- Carries the last joint's drive and swings ±120° in a forearm's fork. Datum: swing axis y, fork's middle, tool toward -x.
- Fork gap 67; its root lies 44 behind the axis. Two scoops in the root, 66 across and 122° up and down from straight ahead, take the nose and the tool drive at the ends of the swing.
- Swing reducer's output at y 28.3: pilot 52, eight M6 on 34; peak 51 N m, 33 N m with the load at 3 g.
- Opposite bearing: 52 x 7, from y -32 inward. Behind it sits a cable guide with a flange 51.5 x 1 and a spigot 46 x 1.5.
- Tool drive enters from the front: adapter face x -44, spigot 50 x 2, four M3 on 56. Its motor is 40 square with corners turned to 53 across, and reaches x 33, with an encoder 29 across at the end; its leads leave toward -y.
- Zeroing pin: 3 mm, from the -y face at z 30.5. The tool joint is set to a 3 mm notch in the nose's rim, midway between +y and +z.
- Two M3 accessory threads, above and below.
- Light, as it hangs at the arm's end; oil mist; 400 a year.

The motor takes up most of the room inside the fork, so the body is a shell round it, 4.3 thick at the back, above and below. With no more than the motor's room hollow, it would be solid above and below the motor, up to 17 thick, and weigh 420 g: too heavy for the arm's end. So the core reaches out there too, to 4.3 under the skin, and the body weighs about 305 g. The hollow is 42 wide, a little less than the pocket, which leaves a firmer ledge for the cable guide. A boss 9 across stands in it at each accessory thread, so that the thread ends blind and lets no oil in. I sand cast it in A356 on a core, mill it from three sides, drill and tap the accessory threads from above and below, and paint it.

A barrel 80 across and 64 wide turns within the fork's 44 mm root and leaves 1.5 on each side. A nose 63 across carries the tool drive. The motor's pocket is 44 square with 8.5 corners, cast with 1.5 of stock and milled, because the cast surface alone would not hold the motor's clearance, 2 mm on its flats and 0.9 at its corners. At the pocket's corners the nose keeps 3.9 of wall, and 2.4 at the one where the zero notch is cut. A bore of 31 ends 0.8 behind the encoder; at its upper and lower edges it thins the back to 2.8.

The swing reducer bolts to a wall 3.5 thick. Low button heads stand 3.3 into the body and stay 1.5 from the motor. They are reached through the bearing's side, which later closes with the cable guide. A milled channel 18 wide lets the motor's leads pass on that side.

The part in CadQuery (millimetres):

```python
"""Wrist body."""

import math
import cadquery as cq

DRAFT = 0.02  # a little over one degree
LEAD_IN = 0.5
PITCH = {3: 0.5}  # of tapped holes
CLEAR = {3: 3.4, 4: 4.5, 5: 5.5, 6: 6.6, 8: 9, 10: 11}
G20 = {"flange_t": 17, "out_d": 52, "length": 29.7, "out_pcd": 34, "out_count": 8, "out_screw": 6}
G17_BARREL = {"pcd": 56, "screw": 3}
BEARINGS = {"6808": (40, 52, 7)}
GRIPS = {"6808": (0.008, -0.03)}
SEATS = {name: BEARINGS[name][1] - seat for name, (_, seat) in GRIPS.items()}
SEAT_DEPTHS = {name: width + 0.5 for name, (_, _, width) in BEARINGS.items()}  # a support bearing finds its own depth, so that the reducer alone locates the link
FORE_BELT_FLOOR = 41  # y of the fork's face that the swing reducer's flange lies on
WRIST_R, WRIST_HALF, WRIST_FACE, WRIST_WALL, WRIST_NOSE_D = 40, 32, 44, 4.3, 63
J6_SPIGOT = (50, 2)
WRIST_POCKET, LEAD_CHANNEL, ENCODER_ROOM = (44, 8.5, 18), (24.5, 18, -10), (31, 33.8)
GUIDE_SPIGOT = (46, 1.5)
GUIDE_FLANGE = (51.5, 1)
J5_ZERO = (0, 30.5)
J6_ZERO = 45
J5_OUT = FORE_BELT_FLOOR + G20["flange_t"] - G20["length"]  # y of the swing reducer's output face
J5_WALL = 3.5
WRIST_NOSE = cq.Plane(origin=(-WRIST_FACE, 0, 0), xDir=(0, 0, 1), normal=(-1, 0, 0))
WRIST_HOLLOW = 21, 3  # round the motor: half width, which leaves a ledge for the cable guide, and corner radius
WRIST_BOSS = 9, 11  # left in the hollow at each accessory thread: diameter, depth from the skin
GUIDE_AT = SEAT_DEPTHS["6808"] + GUIDE_FLANGE[1] - WRIST_HALF


def drum(radius, half, corner):
    """A drafted barrel about the y axis, with rounded rims."""
    return (
        cq.Workplane("XY")
        .polyline([(0, -half), *[(radius - abs(y) * DRAFT, y) for y in (-half, 0, half)], (0, half)])
        .close()
        .revolve(360, (0, 0, 0), (0, 1, 0))
        .faces("<Y or >Y")
        .edges()
        .fillet(corner)
    )


def blind_hole(d, depth, core, spare):
    """A hole down from the origin, with its core drilled deeper by spare and a drill point below; core is a radius."""
    r = d / 2
    return (
        cq.Workplane("XZ")
        .polyline([(0, 0), (r, 0), (r, -depth), (core, -depth), (core, -depth - spare), (0, -depth - spare - 0.6 * core)])
        .close()
        .revolve(360, (0, 0, 0), (0, 1, 0))
        .val()
    )


def tapped_hole(d, depth):
    return blind_hole(d, depth, d / 2 - PITCH[d] / 2, 2 * PITCH[d])


# accessory threads, above and below
WRIST_PLUGS = []
for angle in (-83, 83):
    way = cq.Vector(-math.cos(math.radians(angle)), 0, math.sin(math.radians(angle)))
    WRIST_PLUGS.append(cq.Plane(origin=way * WRIST_R, xDir=(0, 1, 0), normal=way))

# skin
part = drum(WRIST_R, WRIST_HALF, 4).union(cq.Workplane("YZ").circle(WRIST_NOSE_D / 2).extrude(-WRIST_FACE))

# the hollow round the J6 motor, with a boss at each accessory thread
hollow = drum(WRIST_R - WRIST_WALL, *WRIST_HOLLOW)
for plug in WRIST_PLUGS:
    hollow = hollow.cut(cq.Workplane(plug).circle(WRIST_BOSS[0] / 2).extrude(-WRIST_BOSS[1]))
part = part.cut(hollow)

# the pocket of the J6 motor, and the way in for the motor's cables
motor_pocket = (
    cq.Workplane("YZ", origin=(-WRIST_FACE, 0, 0))
    .rect(WRIST_POCKET[0], WRIST_POCKET[0])
    .extrude(WRIST_FACE + WRIST_POCKET[2])
    .edges("|X")
    .fillet(WRIST_POCKET[1])
)
channel = (
    cq.Workplane("YZ", origin=(-WRIST_FACE, 0, 0))
    .center(-(LEAD_CHANNEL[0] + 10) / 2, 0)
    .rect(LEAD_CHANNEL[0] - 10, LEAD_CHANNEL[1])
    .extrude(WRIST_FACE + LEAD_CHANNEL[2])
    .edges("|X")
    .fillet(5.5)
)
part = part.cut(motor_pocket).cut(channel)

# J5 pilot
r = G20["out_d"] / 2
j5_pilot = (
    cq.Workplane("XY")
    .polyline([
        (0, WRIST_HALF + 1), (r + LEAD_IN, WRIST_HALF + 1), (r + LEAD_IN, WRIST_HALF),
        (r, WRIST_HALF - LEAD_IN), (r, J5_OUT), (0, J5_OUT),
    ])
    .close()
    .revolve(360, (0, 0, 0), (0, 1, 0))
)

# bearing seat, guide pilot and screw seat
r = SEATS["6808"] / 2
guide_bore = (
    cq.Workplane("XY")
    .polyline([
        (0, -WRIST_HALF - 1), (r + LEAD_IN, -WRIST_HALF - 1), (r + LEAD_IN, -WRIST_HALF),
        (r, -WRIST_HALF + LEAD_IN), (r, GUIDE_AT), (GUIDE_SPIGOT[0] / 2, GUIDE_AT),
        (GUIDE_SPIGOT[0] / 2, J5_OUT - J5_WALL), (0, J5_OUT - J5_WALL),
    ])
    .close()
    .revolve(360, (0, 0, 0), (0, 1, 0))
)

# adapter pilot
r, depth = J6_SPIGOT[0] / 2, J6_SPIGOT[1] + 0.5
adapter_pilot = (
    cq.Workplane("XY")
    .polyline([
        (-WRIST_FACE, 0), (-WRIST_FACE, r + LEAD_IN), (-WRIST_FACE + LEAD_IN, r),
        (-WRIST_FACE + depth, r), (-WRIST_FACE + depth, 0),
    ])
    .close()
    .revolve(360, (0, 0, 0), (1, 0, 0))
)

encoder_room = cq.Workplane("YZ", origin=(ENCODER_ROOM[1], 0, 0)).circle(ENCODER_ROOM[0] / 2).extrude(-4)
part = part.cut(j5_pilot).cut(guide_bore).cut(adapter_pilot).cut(encoder_room)

# J5 output holes
part = part.cut(
    cq.Workplane("XZ", origin=(0, J5_OUT, 0))
    .polarArray(G20["out_pcd"] / 2, 0, 360, G20["out_count"])
    .circle(CLEAR[G20["out_screw"]] / 2)
    .extrude(J5_WALL + 1)
)

# J5 zero hole, reamed
zero_hole = blind_hole(3, 4, 1.4, 1)
part = part.cut(
    cq.Workplane("XZ", origin=(0, -WRIST_HALF, 0))
    .pushPoints([J5_ZERO])
    .eachpoint(lambda loc: zero_hole.moved(loc), True)
)

# J6 zero notch
angle = math.radians(J6_ZERO)
part = part.cut(
    cq.Workplane(WRIST_NOSE)
    .pushPoints([(WRIST_NOSE_D / 2 * math.cos(angle), WRIST_NOSE_D / 2 * math.sin(angle))])
    .circle(1.5)
    .extrude(-5)
)

# J6 reducer threads
reducer_thread = tapped_hole(G17_BARREL["screw"], 9)
part = part.cut(
    cq.Workplane(WRIST_NOSE)
    .polarArray(G17_BARREL["pcd"] / 2, 0, 360, 4)
    .eachpoint(lambda loc: reducer_thread.moved(loc), True)
)

# accessory threads
for plug in WRIST_PLUGS:
    part = part.cut(cq.Workplane(obj=tapped_hole(3, 7).moved(plug.location)))

result = part
```
